This member ties the two track sides of a small tracked carrier together near the front, and carries the front of the load deck. Heights are from the ground, sideways positions from the vehicle's middle.

It is welded to two inner guide tubes, 20 wide, centred at ±276 with their tops at 162. Its ends are closed by 3 mm plates that meet the outer guides' faces at ±314. Two stringers, 40 wide, butt against its rear face at ±160, between heights 160 and 180. The deck lies flush at 180.

Wheels of 148 diameter turn 78.5 ahead of it and 78.5 behind it, with axes at 102; some of their discs lie directly in its path. Track horns pass above at 232.

Worst load: 1,000 N at mid-span. Mud and washing water get everywhere. We need 100 a year.

The wheels leave a narrowing gap, so the section must be compact. I use 35 × 35 × 3 square tube in S235. With its top at 180 its underside is at 145, and the rounded lower corners pass the discs with 2.4 mm to spare. That is tight in mud, but a larger tube wouldn't fit.

Between the inner guides the span is 552 mm: 1,000 × 552 / 4 = 138 N m, and about 39 MPa in this section.

The tube is sawn to 622 mm, which leaves room for both end plates. Two notches, 20.4 wide, are milled from below to height 162, so the member drops over the inner guides with 0.4 mm for welding. They take away the lower half of the section over the supports, so I count on no clamping there and take the span as simply supported. A 5 mm hole underneath, in the middle, vents the tube during welding and drains the length between the inner guides afterwards. It can't drain the two ends outside them, as the guides stand 14 mm above the tube's floor and hold the water there. So each end has its own 5 mm hole underneath, at ±299, midway between the guide and the end plate.

The part in build123d (millimetres):

```python
"""Front crossmember. x runs sideways from the vehicle's middle; z = 0 is the tube's own axis, 162.5 above the ground."""

from build123d import *

TRACK_T = 28                                # running face to lug tops
GAUGE = 600
IDLER_D, ROAD_D = 228, 148
END_Z = TRACK_T + IDLER_D / 2               # axis of idlers and sprockets
ROAD_Z = TRACK_T + ROAD_D / 2
TUBE_W = 20
TUBE_H = 40
CROSS, CROSS_WALL, CROSS_R = 35, 3, 4.5                     # square crossmembers
PLATE_T, VENT_D = 3, 5
RAIL_Y = 24                                 # each side of the middle of the track
REAR_Z = ROAD_Z + TUBE_H / 2 + CROSS / 2
STRINGER_Z = REAR_Z + CROSS / 2 + PLATE_T + TUBE_W / 2      # its tail lies on a pad
DECK_Z = STRINGER_Z + TUBE_W / 2            # stringers and front crossmember are flush
FRONT_Z = DECK_Z - CROSS / 2                # it passes between the first two road wheels
FRONT_L = GAUGE + 2 * (RAIL_Y - TUBE_W / 2 - PLATE_T)
WELD_PLAY = 0.4
NOTCH_X, NOTCH_W = GAUGE / 2 - RAIL_Y, TUBE_W + WELD_PLAY   # it is let over the inner guides
NOTCH_TOP = END_Z + TUBE_H / 2 - FRONT_Z
DRAIN_X = FRONT_L / 2 - 12                  # the inner guides hold water in each end, so each has its own drain
DOWN = (Align.CENTER, Align.CENTER, Align.MAX)


def tube_section(w, h, wall, r):
    with BuildSketch(Plane.YZ) as section:
        RectangleRounded(w, h, r)
        RectangleRounded(w - 2 * wall, h - 2 * wall, r - wall, mode=Mode.SUBTRACT)
    return section.sketch


with BuildPart() as member:
    extrude(tube_section(CROSS, CROSS, CROSS_WALL, CROSS_R), amount=FRONT_L / 2, both=True)
    with Locations((-NOTCH_X, 0, NOTCH_TOP), (NOTCH_X, 0, NOTCH_TOP)):
        Box(NOTCH_W, 2 * CROSS, CROSS, align=DOWN, mode=Mode.SUBTRACT)
    with Locations((-DRAIN_X, 0, 0), (0, 0, 0), (DRAIN_X, 0, 0)):
        Cylinder(VENT_D / 2, CROSS, align=DOWN, mode=Mode.SUBTRACT)     # weld vents and drains

result = member.part
```
